- A control board lies flat inside a wet-cleaning robot, just ahead of the water tanks and below them. This part keeps drips off it.
- Board: 100 × 150 mm, with fixing holes on a 90 × 140 mm rectangle about its centre (the datum).
- Four M3 standoffs on those holes end 20 mm above the board.
- Plugs and leads leave the board on all four edges, and warm air must get out.
- A hand may brush against it during service, about 10 N.
- Live contacts below, up to about 29 V (a 25.6 V battery, fully charged).
- 200 a year; it should cost next to nothing.

Drips fall straight down here, so a flat roof is enough. Side walls would only block the leads and hold the warm air. The plate is 110 × 160 mm and overhangs the board by 5 mm all round, so water that runs off its edge misses the board. The corners are rounded to 6 mm.

ABS is better than sheet steel over live contacts, because it can't short them if it is pushed down or dropped. At 2 mm thick, a 10 N push in the middle of the 140 mm span bends it about 3.6 mm, which leaves plenty of the 20 mm gap.

Four 3.4 mm holes take the M3 screws into the standoffs. The shape is flat and has only holes in it, so it is routed from sheet; a laser would melt the edges of ABS and give off toxic fumes, and a mould would never pay here.

CAD program (CadQuery, mm):

```python
"""Board cover. Keeps drips off the board.

The origin lies in its underside, 20 mm straight above the board's centre."""

import cadquery as cq

BOARD = (100, 150)
BOARD_HOLES = (90, 140)

BOARD_COVER_T = 2

cover = (
    cq.Workplane("XY")
    .rect(BOARD[0] + 10, BOARD[1] + 10)
    .extrude(BOARD_COVER_T)
    .edges("|Z")
    .fillet(6)
    .faces(">Z")
    .workplane(origin=(0, 0, BOARD_COVER_T))
    .rarray(*BOARD_HOLES, 2, 2)
    .hole(3.4)
)

result = cover
```
